A spring cylinder that balances a robot arm has a hard-chromed rod, 56 mm across, which passes out through a steel end wall. We need the bearing it slides in. The wall's inner face is the datum. Its bore is 66 mm and 24 long, and a wiper fills the outer 7 mm. The face round the bore is flat out to 94 mm, and a spring with a 96 mm inside diameter stands round it. The rod moves 205 mm at up to 0.45 m/s. Both ends of the cylinder are pivoted, so there is only a stray side load, but the spring side can't be reached once the cylinder is closed, and your part must not work its way out. 2,000 a year, for two cylinders on each robot.

Chromed steel that slides dry or barely greased wants a softer partner that won't seize, so the ring is phosphor bronze, turned from bar.

The body fills the 17 mm of bore that the wiper leaves. It is 66.05 mm across, a 0.05 press fit in the steel wall. The bore is 56.2 mm: the press closes it a little, and the rod still runs free.

A flange, 74 across and 4 thick, lies on the wall's inner face. It shows the fitter when the ring is home. It also stops the ring from following the rod outwards into the wiper. It adds 4 mm of guide, 21 mm in all, and stays well inside the spring. The wall of the ring is about 4.9 mm, stiff enough to be pressed in without going oval.

The model, in CadQuery:

```python
"""Guide ring. z points out of the cylinder, and the end wall's inner face lies at z = -14."""

import cadquery as cq

LEAD = 0.4
TIGHT = 0.05
ROD_WIPER_OD, ROD_WIPER_WIDTH = 66, 7
WALL_RIM = 10
WALL_SPIGOT = 8
ROD_D = 56

RING_FIT = 6 + WALL_SPIGOT + WALL_RIM - ROD_WIPER_WIDTH

result = (
    cq.Workplane("XY", origin=(0, 0, -6 - WALL_SPIGOT - 4))
    .circle(74 / 2)
    .extrude(4)
    .edges(">Z")
    .chamfer(LEAD)
    .faces(">Z")
    .workplane()
    .circle((ROD_WIPER_OD + TIGHT) / 2)
    .extrude(RING_FIT)
    .faces(">Z")
    .workplane()
    .hole(ROD_D + 0.2)
    .faces("<Z or >Z")
    .edges()
    .chamfer(LEAD)
)
```
